- Stops a ratchet from running back under strap tension. A second pawl beside it, half a tooth out of step, shares the work in turn, so either may hold the full load alone.
- Datum: the pivot, a Ø10.95 shaft. The ratchet's axis is 28.9 mm away.
- Ratchet: 18 teeth with radial holding faces, Ø37, root radius 14.2, 12 mm wide. Each pawl has half the width; the two share 12.1 mm between spacers.
- The face to hold stands 43 degrees round the ratchet from the line between the axes.
- A Ø4 coil spring, 11 mm long when fitted, pushes the pawl in from behind, 8 mm from the pivot on the tooth's side.
- A sheet holder behind covers the pawl to 10 mm beyond the pivot. A finger must be able to release it from there, with the load taken off.
- Load: 3.7 kN along the tooth's tangent.
- 2,000 a year.

The tooth's push runs nearly along the line from tip to pivot, so the pawl is a short strut in compression. It passes about 3.5 mm to one side of the pivot, on the side that draws the tip in, so load holds the pawl in mesh and the spring need only drop it there.

It is 5.9 mm thick, half the ratchet less some play. The pivot hole is 11.1 mm, in a boss of 7.5 mm radius. At 3.7 kN the shaft's pressure is 3,700/(5.9 x 10.95) = 57 MPa, and the tooth, of whose face only 1.9 mm bears beyond the pawl's rounded nose, sees 330 MPa. Quenched and tempered 42CrMo4, hardened after cutting, takes both and the clicking.

The outline is a single flat profile with a reamed hole. A 4.2 mm pocket in the back keeps the spring in place. Beyond the pivot the back runs on as a 4 mm tab, 17 mm long, which stands clear of the holder. Pressing it tips the nose out of the teeth.

The model, in FreeCAD:

```python
"""Long pawl."""

import math
import FreeCAD as App
import Part
from FreeCAD import Vector


def polar(radius, angle, about=(0, 0)):
    return about[0] + radius * math.cos(math.radians(angle)), about[1] + radius * math.sin(math.radians(angle))


def turned(u, v, angle, about=(0, 0)):
    """The point u along and v across a line that leaves about at that angle."""
    return polar(v, angle + 90, polar(u, angle, about))


def meet(a, angle_a, b, angle_b):
    """Where the lines through a and b cross."""
    return polar(turned(b[0] - a[0], b[1] - a[1], -angle_b)[1] / math.sin(math.radians(angle_a - angle_b)), angle_a, a)


PIVOT = (37.5, 53)
FEED_AT = (52, 28)
TENSION_REST = 27
SUPPORT_D = 11
RUN = 0.05
RATCHET_ROOT = 14.2
GULLET_R = 1.3
PAWL_TIP = -17
PAWL_BACK = 22
PAWL_POCKET = 18
PAWL_SPRING_V = -16
PAWL_SPRING_D = 4
OVERRUN = 3.5  # degrees: a stroke of the tensioning handle takes four teeth and runs on at both ends, so that the pawls drop in under load; this is the run-on at its rest end
RETAINER_TIP, TAB_W, TAB_END = PAWL_TIP + OVERRUN, 4, -41
LONG_RIDES = -9.3
BRACKET_ANGLE = TENSION_REST + 150
RETAINER_W = 5.9
RETAINER_R = 7.5
RETAINER_SHIFT = 3
RETAINER_PIN = turned(PIVOT[0] - FEED_AT[0], PIVOT[1] - FEED_AT[1], -BRACKET_ANGLE)


def outline(*corners):
    """A plate through corners (x, y, radius)."""
    points = [Vector(x, y, -RETAINER_W / 2) for x, y, _ in corners]
    shape = Part.Face(Part.makePolygon([*points, points[0]])).extrude(Vector(0, 0, RETAINER_W))
    for x, y, radius in corners:
        edges = [e for e in shape.Edges if all(math.hypot(v.X - x, v.Y - y) < 1e-4 for v in e.Vertexes)]
        shape = shape.makeFillet(radius, edges)
    return shape


tip = RETAINER_TIP

# the tab stands above the holder: with the load taken on the handle, a finger lifts the pawl to let the strap back
boss, back = [polar(RETAINER_R / math.cos(math.radians(40)), a, RETAINER_PIN) for a in (165, 245)], PAWL_BACK + RETAINER_SHIFT
heel = [*[(*p, RETAINER_R - 0.1) for p in boss], (*meet(boss[1], 15, (back - TAB_W, 0), 90), 2.6), (back - TAB_W, TAB_END, 1.5), (back, TAB_END, 1.5)]

# The heel's last corner lies on the pawl's back.
shape = outline(
    (*turned(RATCHET_ROOT + 0.2, -0.03, tip), GULLET_R - 0.1),
    (*turned(18.4, -6.4, tip), 2.6),
    *heel,
    (*meet(turned(0, -0.03, tip), tip, heel[-1], 90), 0.8),
)

# the spring's pocket, about the pin
pocket = Part.makeCylinder(
    PAWL_SPRING_D / 2 + 0.1,
    8,
    Vector(*turned(PAWL_POCKET + RETAINER_SHIFT - RETAINER_PIN[0], PAWL_SPRING_V - RETAINER_PIN[1], -LONG_RIDES), 0),
    Vector(*polar(1, -LONG_RIDES), 0),
)

bore = Part.makeCylinder(SUPPORT_D / 2 + RUN, 2 * RETAINER_W, Vector(0, 0, -RETAINER_W))

result = shape.translated(Vector(-RETAINER_PIN[0], -RETAINER_PIN[1], 0)).cut(bore).cut(pocket)
Part.show(result)
```
